- Shields two control modules on the front of a spraying drone, carries its camera and lights, and makes the nose easy to see.
- Datum: centreline x = 0; y forward from the equipment plate; z = 0 at the underside of the body above.
- Fixing: four M3 spacers end at y = 92, at (±105, −26) and (±84, −101) in x and z.
- Camera: body 27.6 × 19.6 mm, centred at z = −86; its lens stands 6.5 mm out from the face it is glued to. Lights: bodies 23.6 × 7.6 mm at x = ±50, same height. All face forward and are glued in.
- Cables come down from the body at x = ±76, y = 48.
- Pumps below reach up to z = −123. The folded nose arm passes at y = 119, within 26 mm of the centreline; this is its lock sleeve, which slides along the tube once unscrewed.
- The modules need some air.
- Sun, rain, spray; 10,000 a year.

This is a light shell that has to keep its colour in the sun. ASA does that without paint and is moulded in signal orange. With an open back and drafted sides, it comes out of a two-plate mould, gated at the top edge, where the body hides the mark.

The cover is 232 mm wide and 110 mm high, with 2 mm walls; the slanting sides of its raised front thin to about 1.2 mm at their foot. It ends 9 mm above the pumps. A stepped front brings camera and lights forward to y = 112, still 7 mm short of the folded arm. The camera's lens stands 6.5 mm further out, which leaves 0.5 mm to the arm's thickest part, its lock sleeve. That is too little: a loose sleeve slides down past the lens, and its play on the tube lets it strike. The raised front must go back 5 mm, to y = 107, which gives the lens 5.5 mm; its slanting sides then thin to about 1.1 mm. As drawn, the step lies 18 mm behind the front face and forms the seat for the four screws, so the spacers set the cover's position.

Openings of 28 × 20 mm and 24 × 8 mm fit the camera and lights with 0.2 mm all round. A 92 × 7 mm slot above them admits air. Two notches in the top, open to the back, let the cover slide over the cables when these are already in place.

CAD program (build123d, mm):

```python
"""Nose cover, in the drone's coordinates: the brief's datum lies at x = 0, y = 152, z = 538."""

import functools
import math
from build123d import *

DRAFT = 1.5
SHUT_DRAFT = 4
COVER_WALL = 2
CLEAR = {2.5: 2.9, 3: 3.4, 4: 4.5, 5: 5.5}
FLOOR_WAY = (76, 200)
NOSE_COVER = [(116, 534), (116, 470), (94, 424)]
NOSE_COVER_BACK, NOSE_COVER_FACE, NOSE_COVER_TIP = 184, 246, 264
NOSE_SPACERS = [(105, 512), (84, 437)]
CAMERA_Z, SPOTLIGHT_X = 452, 50
ADD = Mode.ADD
CUT = Mode.SUBTRACT
FACING = Plane.XZ  # its x, y, z are x, z, -y


def tan(degrees):
    return math.tan(math.radians(degrees))


def whole(half):
    """A symmetric outline or pattern from its right half."""
    return [*half, *((-x, *rest) for x, *rest in reversed(half))]


def rect(x0, x1, y0, y1):
    return [(x0, y0), (x1, y0), (x1, y1), (x0, y1)]


def outline(corners, r=0, inset=0, z=0, on=Plane.XY, sides=None):
    """A sketch: a polygon with corners of radius r, set in by inset all round and by sides[k] more after corner k."""
    count, points = len(corners), [Vector(*c[:2]) for c in corners]
    hand = math.copysign(1, sum(points[k - 1].cross(points[k]).Z for k in range(count)))
    ways = [(points[(k + 1) % count] - points[k]).normalized() for k in range(count)]
    starts = [p + Vector(-w.Y, w.X) * hand * (inset + (sides[k] if sides else 0)) for k, (p, w) in enumerate(zip(points, ways))]
    arcs = []
    for k in range(count):
        a, b = ways[k - 1], ways[k]
        corner = starts[k - 1] + a * ((starts[k] - starts[k - 1]).cross(b).Z / a.cross(b).Z)
        radius = corners[k][2] if len(corners[k]) > 2 else r
        radius = radius and max(radius - inset * math.copysign(1, a.cross(b).Z * hand), 0.5)
        half = math.radians(a.get_angle(b)) / 2
        arcs.append((corner - a * radius * math.tan(half), corner + (b - a).normalized() * radius * (1 / math.cos(half) - 1), corner + b * radius * math.tan(half)))
    edges = []
    for k, arc in enumerate(arcs):
        edges += [Edge.make_three_point_arc(*arc)] if (arc[2] - arc[0]).length > 0 else []
        edges.append(Edge.make_line(arc[2], arcs[(k + 1) % count][0]))
    return on.offset(z).location * Face(Wire(edges))


def prism(corners, r, z0, z1, inset=0, draft=DRAFT, on=Plane.XY, mode=ADD):
    """An extrusion from z0 to z1 that narrows by its draft."""
    if not draft:
        return extrude(outline(corners, r, inset, z0, on), z1 - z0, dir=on.z_dir, mode=mode)
    return loft([outline(corners, r, inset, z0, on), outline(corners, r, inset + abs(z1 - z0) * tan(draft), z1, on)], ruled=True, mode=mode)


def block(x0, x1, y0, y1, z0, z1, r=0, on=Plane.XY, mode=ADD):
    return prism(rect(x0, x1, y0, y1), r, z0, z1, draft=0, on=on, mode=mode)


def turned(profile, spots=((0, 0),), on=Plane.XY, mode=ADD):
    """A profile of (diameter, z) revolved about the plane's normal at each spot."""
    section = Face(Wire.make_polygon([(d / 2, 0, z) for d, z in profile]))
    solid = Solid.revolve(section, 360, Axis.Z)
    return BasePartObject(Part([on.location * Pos(*spot) * solid for spot in spots]), mode=mode)


def pegs(spots, d, z0, z1, draft=DRAFT, on=Plane.XY, mode=ADD):
    """Round bosses or cored holes, d across at z0 and narrowing toward z1."""
    return turned([(0, z0), (d, z0), (d - 2 * abs(z1 - z0) * tan(draft), z1), (0, z1)], spots, on, mode)


def holes(spots, d, z0, z1, on=Plane.XY):
    return pegs(spots, d, z0, z1, 0, on, CUT)


@functools.cache
def nose_cover_skin(inset=0):
    with BuildPart() as skin:
        prism(whole(NOSE_COVER), 8, -NOSE_COVER_BACK, inset - NOSE_COVER_FACE, inset, on=FACING)
        loft([outline(whole([(90, 528), (104, 474), (72, 430)]), 6, inset, 4 - NOSE_COVER_FACE, FACING),
              outline(whole([(58, 508), (78, 470), (64, 437)]), 6, inset / 2, inset - NOSE_COVER_TIP, FACING)], ruled=True)
    return skin.part


@functools.cache
def nose_cover_notches():
    with BuildPart() as notches:
        for x, _ in whole([FLOOR_WAY]):
            prism(rect(x - 15, x + 15, 524, 542), 0, 1 - NOSE_COVER_BACK, -FLOOR_WAY[1] - 14, draft=SHUT_DRAFT, on=FACING)
    return notches.part


face = (-NOSE_COVER_TIP - 1, 3 - NOSE_COVER_TIP)
with BuildPart() as cover:
    add(nose_cover_skin())
    add(nose_cover_skin(COVER_WALL), mode=CUT)
    add(nose_cover_notches(), mode=CUT)
    block(-14, 14, CAMERA_Z - 10, CAMERA_Z + 10, *face, 3, FACING, CUT)
    for x in (-SPOTLIGHT_X, SPOTLIGHT_X):
        block(x - 12, x + 12, CAMERA_Z - 4, CAMERA_Z + 4, *face, 2, FACING, CUT)
    block(-46, 46, 494, 501, *face, 3, FACING, CUT)
    holes(whole(NOSE_SPACERS), CLEAR[3], -NOSE_COVER_FACE - 1, 3 - NOSE_COVER_FACE, FACING)

result = cover.part
```
